When a palletizing robot's waist runs away, a sliding dog crushes a 48 mm tube along a 40 mm rail, and the part to be designed holds the rail's end and backs the tube. It takes about 140 kN along the rail, away from the cast boss that it is mounted on, or toward that boss when the tube at the rail's other end is crushed. Measured from the rail's axis, the boss has two M16 threads 61 mm below, 17 mm to each side, and a machined ledge 79 mm below, from which its end face rises to 33 mm below. The rail projects 4 mm past the boss's end face and has an M20 thread in its end. A counterweight can sweep past as low as 25 mm above the axis. Two go into each robot, 600 a year, and they must survive the crash.

The tube pushes this block off its boss, so the rail has to tie it to the block at the other end. An M20 screw through the block into the rail does that, and two M16 screws hold the foot.

The block is sawn from 42CrMo4 flat bar, 35 mm thick and 70 mm wide, then bored and blackened. A 4 mm deep seat centres the rail. The M20 head is sunk 20 mm, which leaves 11 mm of steel beneath it. To punch through, 140 kN would have to shear π x 30 x 11 = 1,040 mm², at 135 MPa, and this steel bears that without hardening. The block at the other end is worse off: the rail pulls it over the boss's upper edge, 33 mm below the axis. That bends its 70 x 35 mm section with 140 kN x 33 mm = 4.6 kN m, or 323 MPa. Annealed bar yields near 400 MPa, which leaves too little for a crash, so the bar must be bought quenched and tempered, with a yield point of 650 MPa. The M16 screws sit 28 mm below that edge and together take 4.6 kN m / 28 mm = 165 kN, so the screws are of class 12.9.

The block is 101 mm high. Its foot stands on the ledge, and its top ends 22 mm above the axis, 3 mm below the counterweight's lowest path. The M16 heads are sunk as well, so nothing sticks out at the end.

CAD program (build123d, mm):

```python
"""Stop block. The origin lies on the rail's axis, in the face that meets the boss; y points up, and z along the rail, away from the boss.

DOG_Z (the rail's axis), STOP_BLOCK_Z and STOP_SCREW_Z are heights above the underside of the robot's base.
"""

import math
from collections import namedtuple
from build123d import *

STOCK = 3
LEAD = 1
SINK = 2.24  # head of an ISO 10642 screw, in diameters
METRIC = {3: (0.5, 5.5, 2.5, 3.4, 6.5), 4: (0.7, 7, 3, 4.5, 8), 5: (0.8, 8.5, 4, 5.5, 10), 6: (1, 10, 5, 6.6, 11), 8: (1.25, 13, 6, 9, 15),
          10: (1.5, 16, 8, 11, 18), 12: (1.75, 18, 10, 13.5, 20), 16: (2, 24, 14, 17.5, 26), 20: (2.5, 30, 17, 22, 33)}
DOG_Z = 235
DOG_RAIL_D = 40
STOP_BLOCK = (35, 70)
STOP_BLOCK_Z = (156, 257)
RAIL_SEAT = 4
STOP_SCREW_Y = 17
STOP_SCREW_Z = 174
X, Y, Z = Vector(1, 0, 0), Vector(0, 1, 0), Vector(0, 0, 1)
SIDES = (-1, 1)


def facing(at, up):
    """A place whose z points along up."""
    return Plane(at, Y if abs(Vector(up).X) > 0.9 else X - Vector(up) * Vector(up).X, up).location


def oblong(width, height, r=0, u=0, v=0):
    return [(u + a * width / 2, v + b * height / 2, r) for a, b in ((-1, -1), (1, -1), (1, 1), (-1, 1))]


def outline(corners):
    """A face through corners (u, v) or (u, v, radius)."""
    if sum(a[0] * b[1] - b[0] * a[1] for a, b in zip(corners, [*corners[1:], corners[0]])) < 0:
        corners = corners[::-1]
    points, bends = [Vector(*c[:2]) for c in corners], []
    for before, at, after, corner in zip([points[-1], *points], points, [*points[1:], points[0]], corners):
        if corner[2:] and corner[2]:
            a, b, r = (before - at).normalized(), (after - at).normalized(), corner[2]
            half = math.radians(a.get_angle(b)) / 2
            bends.append([at + a * (r / math.tan(half)), at + (a + b).normalized() * (r / math.sin(half) - r), at + b * (r / math.tan(half))])
        else:
            bends.append([at])
    edges = []
    for bend, following in zip(bends, [*bends[1:], bends[0]]):
        if len(bend) == 3:
            edges.append(Edge.make_three_point_arc(*bend))
        if (bend[-1] - following[0]).length > 1e-6:
            edges.append(Edge.make_line(bend[-1], following[0]))
    return Face(Wire(edges))


def prism(corners, low, high, plane=Plane.XY, taper=0):
    face, way = plane.offset(low) * outline(corners), plane.z_dir * (high - low)
    return Solid.extrude_taper(face, way, taper) if taper else Solid.extrude(face, way)


def turned(profile, place=Location()):
    """A profile of (radius, z) corners, revolved about the z of its place."""
    return Solid.revolve(Plane.XZ * outline(profile), 360, Axis.Z).move(place)


def ring(outside, inside, z0, z1):
    return turned([(inside / 2, z0), (outside / 2, z0), (outside / 2, z1), (inside / 2, z1)])


def round_bar(d, at, along, length):
    return Solid.make_cylinder(d / 2, length, Plane(facing(at, along)))


def slot(x, length, width, z0, z1):
    with BuildPart() as part:
        with BuildSketch(Plane((x, 0, z0))):
            SlotOverall(length, width)
        extrude(amount=z1 - z0)
    return part.part


Pad = namedtuple("Pad", "at up d high inner", defaults=(STOCK + 1, 0))  # a round face; inner: what is already open
Land = namedtuple("Land", "at up length width high", defaults=(STOCK + 1,))  # an oblong face
Rebate = namedtuple("Rebate", "at up d inner high")  # a ring-shaped face, with the walls beside it
Seat = namedtuple("Seat", "at up d depth cored lead", defaults=(0, LEAD))  # a bore; cored: the hole that is there before
Drilled = namedtuple("Drilled", "at up d depth head_d head_depth", defaults=(0, 0))
Sunk = namedtuple("Sunk", "at up size depth")  # for an ISO 10642 screw
Reamed = namedtuple("Reamed", "at up d depth")
Tapped = namedtuple("Tapped", "at up d depth pitch", defaults=(0,))
Keyseat = namedtuple("Keyseat", "at up length width depth turn", defaults=(0,))
Slit = namedtuple("Slit", "at up length width across")  # sawn square to up, from its closed end toward -x


def pitch_of(hole):
    return hole.pitch or METRIC[hole.d][0]


def pilot_of(hole):
    """Diameter and depth of the hole that is drilled before the tap or reamer."""
    if isinstance(hole, Reamed):
        return hole.d - 0.3, hole.depth
    return round(hole.d - pitch_of(hole) + 0.01, 1), hole.depth + 3 * pitch_of(hole)


def screw_hole(at, up, size, depth, sunk=0):
    return Drilled(at, up, METRIC[size][3], depth, METRIC[size][4] if sunk else 0, sunk)


def removed_by(cut):
    place = facing(cut.at, cut.up)
    if isinstance(cut, Land):
        return place * prism(oblong(cut.length, cut.width, 10), 0, cut.high)
    if isinstance(cut, Keyseat):
        return place * Rot(0, 0, cut.turn) * slot(0, cut.length, cut.width, -cut.depth, 1)
    if isinstance(cut, Rebate):
        return place * ring(cut.d, cut.inner, 0, cut.high)
    if isinstance(cut, Slit):
        return place * prism(oblong(cut.length, cut.across, u=-cut.length / 2), -cut.width / 2, cut.width / 2)
    if isinstance(cut, Sunk):
        r, head = METRIC[cut.size][3] / 2, SINK * cut.size / 2
        return turned([(0, 0), (head, 0), (r, r - head), (r, -cut.depth), (0, -cut.depth)], place)
    r = cut.d / 2
    if isinstance(cut, Pad):
        return round_bar(cut.d, cut.at, cut.up, cut.high)
    if isinstance(cut, Seat):
        mouth = [(r + cut.lead, 0), (r, -cut.lead)] if cut.lead else [(r, 0)]
        return turned([(0, 0), *mouth, (r, -cut.depth), (0, -cut.depth)], place)
    if isinstance(cut, Drilled):
        mouth = [(cut.head_d / 2, 0), (cut.head_d / 2, -cut.head_depth), (r, -cut.head_depth)] if cut.head_d > cut.d else [(r, 0)]
        return turned([(0, 0), *mouth, (r, -cut.depth), (0, -cut.depth)], place)
    if isinstance(cut, Reamed):
        return round_bar(cut.d, cut.at, -cut.up, cut.depth)
    d, depth = pilot_of(cut)
    return turned([(0, 0), (r, 0), (r, -cut.depth), (d / 2, -cut.depth), (d / 2, -depth), (0, -depth)], place)


def machine(cuts):
    """Cuts the features from the part that is being built: faces, then bores, then holes."""
    for kinds in ((Pad, Land, Rebate), (Seat, Keyseat, Slit), (Drilled, Sunk, Reamed, Tapped)):
        if tools := [removed_by(cut) for cut in cuts if isinstance(cut, kinds)]:
            add(tools, mode=Mode.SUBTRACT)


STOP_BLOCK_CUTS = [Seat(Vector(), -Z, DOG_RAIL_D, RAIL_SEAT), screw_hole(Z * STOP_BLOCK[0], Z, 20, STOP_BLOCK[0] + 1, 20),
                   *[screw_hole(Vector(way * STOP_SCREW_Y, STOP_SCREW_Z - DOG_Z, STOP_BLOCK[0]), Z, 16, STOP_BLOCK[0] + 1, 17) for way in SIDES]]


def flat_piece(corners, thickness, cuts=(), windows=()):
    """Plate that lies on z = 0, with its windows and drilled holes."""
    with BuildPart() as piece:
        extrude(outline(corners), thickness)
        for window in windows:
            extrude(window, thickness, mode=Mode.SUBTRACT)
        machine(cuts)
    return piece.part


low, high = STOP_BLOCK_Z

result = flat_piece(oblong(STOP_BLOCK[1], high - low, v=(low + high) / 2 - DOG_Z), STOP_BLOCK[0], STOP_BLOCK_CUTS)
```
